A small pump and its relay sit in a narrow box on a drinks machine. Two equal parts close its long sides, and taking one off must give access to the plugs inside.

- Datum: the middle of the side, x toward the back, y up.
- Top and floor are 3 mm plates centred at y ±36. Each has one tab, 10 mm wide and 3 mm long, at x 0.
- The end walls are 3 mm plates centred at x ±36.5. Each has two tabs of the same size at y ±26.
- Three spacers, 30 mm long with M3 threads, join the two sides at (−25, 30), (25, 30) and (0, −29).
- The machine's workbench lies at y −47.5; leave a gap for spilled drink to run under.
- The controller's tray stands 2 mm from the outer face of one side, level with the box's floor. Nothing stands outside the other side, and the plugs can be reached from there.
- 600 a year.

Six tabs and three screws are all that this side has to meet. It is a flat plate of 3 mm ABS, laser-cut, 82 x 81 mm.

Each tab gets a slot of 10.3 x 3.3 mm, so 0.3 mm of play in both directions lets six tabs enter at once. Outside the slots a rim of 2.85 mm remains, which closes each slot and holds the four inner plates together. The tabs are as long as the plate is thick and end flush with its outer face.

The three screws on the spacers clamp the sides against the box, and undoing them frees the side away from the tray without disturbing the rest. The side next to the tray can move out only 2 mm of the 3 mm that its tabs need, so it comes off only once the box is taken from the workbench. The pattern is the same left and right, so the plate can't be fitted the wrong way round. Its lower edge stays 7 mm above the workbench.

The part in FreeCAD (millimetres):

```python
"""Box side."""

import FreeCAD as App
import Part
from FreeCAD import Vector

SHEET = 3  # black ABS
M3_HOLE = 3.2
CORNER = 2
TAB = 10
TAB_PLAY = 0.3
BOX_SIDE = (82, 81)
BOX_RIM = 3
BOX_L, BOX_H = BOX_SIDE[0] - 2 * BOX_RIM, BOX_SIDE[1] - 2 * BOX_RIM
BOX_TIES = [(-25, 30), (25, 30), (0, -29)]
WALL_TAB_PITCH = 52
WALL_Y = (BOX_L - SHEET) / 2


def plate(length, width, x=0, y=0):
    """Block of the sheet's thickness, centred on x, y."""
    return Part.makeBox(length, width, SHEET, Vector(x - length / 2, y - width / 2, 0))


side = plate(*BOX_SIDE)
side = side.makeFillet(CORNER, [e for e in side.Edges if e.BoundBox.ZLength > SHEET / 2])

cuts = []
for y in (-(BOX_H - SHEET) / 2, (BOX_H - SHEET) / 2):
    cuts.append(plate(TAB + TAB_PLAY, SHEET + TAB_PLAY, 0, y))
for x in (-WALL_Y, WALL_Y):
    for y in (-WALL_TAB_PITCH / 2, WALL_TAB_PITCH / 2):
        cuts.append(plate(SHEET + TAB_PLAY, TAB + TAB_PLAY, x, y))
for x, y in BOX_TIES:
    cuts.append(Part.makeCylinder(M3_HOLE / 2, SHEET, Vector(x, y, 0)))

result = side.cut(cuts)
Part.show(result)
```
